This cover closes the left wheel's well in a floor robot and holds the sprung wheel arm in its pivots. Coordinates in mm: x outboard from the robot's centre plane, y forward, z up from the floor.

The wheel, 66 in diameter, spans x = 97.5 to 118.5 at y = -5, z = 33. The arm lies at x = 120 to 135 with an end radius of 18.6 round the axle. It pivots at y = 50, z = 33 on a 27.7 collar and an 8 stub, whose lower halves rest in the chassis. The arm must stop level, and again after falling 28°, when a lug at x = 131 to 133 reaches back to y = 42.6. A spring pulls forward with 20 N from (132.1, -19.5, 60). A switch mounts at (121 ± 3.25, 38.8, 56); the falling arm works it with a 4 mm finger, which lies at x = 123 to 132, y = 58.5, z = 57 while the arm is level. Chassis posts, 5.6 in diameter and with pilot holes for 2.9 mm screws, end at z = 33 at (126.5, -33), (104, 69.5) and (89, 22). Ribs overhead start at z = 72. 50,000 a year.

Since the chassis holds only the lower halves of the pivots, this part supplies the upper halves and the arm drops in from above. The same moulding is also dust cover, both stops, spring anchor and switch mount. It shields from the tyre's dust but does not seal: its front end is open, with 4.6 mm between the arm's nose and the roof. Glass-filled nylon, PA6-GF30, keeps the pivots stiff and takes the stops' knocks.

Walls are 1.8 mm. An arch of 34.5 mm radius clears the tyre by 1.5 mm. Beside it the flat roof's inner face is at z = 51.65, just above the arm's 51.6, and is the upper stop. A slot in the roof lets the lug through, and its rear edge at y = 42.6 is the lower stop.

The spring's hook stands on the roof. Its root is 7.1 mm deep and at least 2.2 mm wide, so 20 N acting 6.5 mm up gives about 7 MPa. A window under the hook's tip lets the mould form it without moving steel.

Three screws hold it, and sockets round two of the posts locate it.

The part in CadQuery (millimetres):

```python
"""Left wheel housing. It is built as the right one and then mirrored, so outboard is -x in the result."""

import math
import cadquery as cq

DRAFT = 0.6  # degrees, on moulded walls
LEAN = math.tan(math.radians(DRAFT))
thin = 1.8
clear = 3.2
switch_pilot = 1.6  # for 2
SIDES = (1, -1)  # right, left
switch_hole_x = 3.25
wheel_r = 33
arm_x = 119.8
pivot_y = 50
arm_l = 55
axle_y = pivot_y - arm_l
arm_nose_r = 14
arm_end_r = 18.6
saddle_x, outer_saddle_x, stub_d = 110.5, 136.6, 8
hood_screws = [(126.5, -33), (104, 69.5), (89, 22)]
spring_x = 132.1
spring_z = 60
spring_rear = -19.5
hood_roof_z = wheel_r + arm_end_r + thin + 0.1
drop_switch_at = (121, 38.8, 56)
arm_stop_u = -7.4  # where the arm's lug meets the housing's roof at the full drop


def block(x0, x1, y0, y1, z0, z1):
    return cq.Workplane("XY", origin=(x0, y0, z0)).box(x1 - x0, y1 - y0, z1 - z0, centered=False)


def rods(d, z0, z1, points):
    return cq.Workplane("XY", origin=(0, 0, z0)).pushPoints(points).circle(d / 2).extrude(z1 - z0)


def axle(d, x0, x1, y, z):
    """A round along x."""
    return cq.Workplane("YZ", origin=(x0, y, z)).circle(d / 2).extrude(x1 - x0)


def boss(d, root, tip, at=(0, 0)):
    """A drafted round of diameter d at its tip."""
    return cq.Workplane(obj=cq.Solid.makeCone(d / 2 + LEAN * (tip - root), d / 2, tip - root, cq.Vector(*at, root), cq.Vector(0, 0, 1)))


def rib(p, q, root, tip, t=1.4):
    """A drafted rib from p to q, along x or y, t thick at its tip."""
    w, h = (abs(b - a) or t for a, b in zip(p, q))
    spread = 2 * LEAN * (tip - root)
    return (
        cq.Workplane("XY", origin=((p[0] + q[0]) / 2, (p[1] + q[1]) / 2, root))
        .rect(w + spread, h + spread)
        .extrude(tip - root, taper=DRAFT)
    )


drop_switch_screws = [(drop_switch_at[0] + s * switch_hole_x, drop_switch_at[1]) for s in SIDES]


def hood_room(t):
    """The room over the right wheel and its arm, grown by t."""
    over_wheel = (
        cq.Workplane("XY", origin=(108, axle_y, wheel_r))
        .rect(24.2 + 2 * t, 90)
        .extrude(75 - wheel_r, taper=DRAFT)
        .intersect(axle(2 * (wheel_r + 1.5 + t), 80, 140, axle_y, wheel_r))
    )
    front = [(outer_saddle_x + t, 58), (saddle_x + 2.5, 68), (saddle_x + 2.5 - t, 68)] if t == thin else [(outer_saddle_x + t, 70), (saddle_x + 2.5 - t, 70)]
    over_arm = (
        cq.Workplane("XY", origin=(0, 0, wheel_r))
        .polyline([(saddle_x + 2.5 - t, -25.5 - t), (outer_saddle_x + t, -25.5 - t), *front])
        .close()
        .extrude(arm_end_r + 0.05 + t + 0.05 * (t > 0), taper=DRAFT)
    )
    return over_wheel.union(over_arm)


def make_right_wheel_housing():
    roof = hood_roof_z
    housing = hood_room(thin)
    for (x, y), (w, h) in zip([(125.5, -31.5), (106.5, 69.5), (90, 22)], [(11.4, 12.4), (14.4, 9.4), (11, 9)]):
        pad = cq.Workplane("XY").box(w, h, 2, centered=(True, True, False)).edges("|Z").fillet(2)
        housing = housing.union(pad.translate((x, y, wheel_r)))
    housing = housing.union(rib((100.5, 65.6), (saddle_x + 1.5, 65.6), wheel_r + 1, wheel_r + 11))

    # sockets that locate it on the chassis's posts
    socket = (
        cq.Workplane("XZ")
        .polyline([(2.88, wheel_r), (2.9, wheel_r - 1.3), (3.3, wheel_r - 1.8), (4.15, wheel_r - 1.8), (4.2, wheel_r)])
        .close()
        .revolve(360, (0, 0, 0), (0, 1, 0))
    )
    for x, y in hood_screws[:2]:
        housing = housing.union(socket.translate((x, y, 0)))
    housing = housing.cut(hood_room(0))

    # the spring's hook
    hook = [(-7.4, roof - 1 - spring_z), (-7.2, 2.3), (-1, 2.3), (-0.7, -0.55), (0.8, -0.55), (0.85, 2.3), (3, 2.3), (3.1, -2.6), (-0.3, -6), (-0.3, roof - 1 - spring_z)]
    housing = housing.union(
        cq.Workplane("YZ", origin=(spring_x - 2, spring_rear, spring_z))
        .polyline(hook)
        .close()
        .extrude(4)
        .intersect(rib((spring_x, 0), (spring_x, -31), roof - 1, spring_z + 3, 2.2))
    )
    housing = housing.cut(block(spring_x - 1.6, spring_x + 1.6, spring_rear - 0.3, spring_rear + 3.4, roof - 4, roof + 1))

    for p in drop_switch_screws:
        housing = housing.union(boss(4.6, roof - 1, drop_switch_at[2], p))

    return (
        housing
        .cut(axle(2 * arm_nose_r - 0.1, 105, 116, pivot_y, wheel_r))
        .cut(axle(stub_d + 0.3, 134, 140, pivot_y, wheel_r))
        # for the arm's lug and finger
        .cut(block(spring_x - 2, spring_x + 2, pivot_y + arm_stop_u, 70, roof - 4, roof + 1))
        .cut(block(arm_x + 2.2, spring_x, pivot_y + 5.8, 70, roof - 4, roof + 1))
        .cut(rods(clear, 30, 40, hood_screws))
        .cut(rods(switch_pilot, roof - 3, 60, drop_switch_screws))
    )


result = make_right_wheel_housing().mirror("YZ")
```
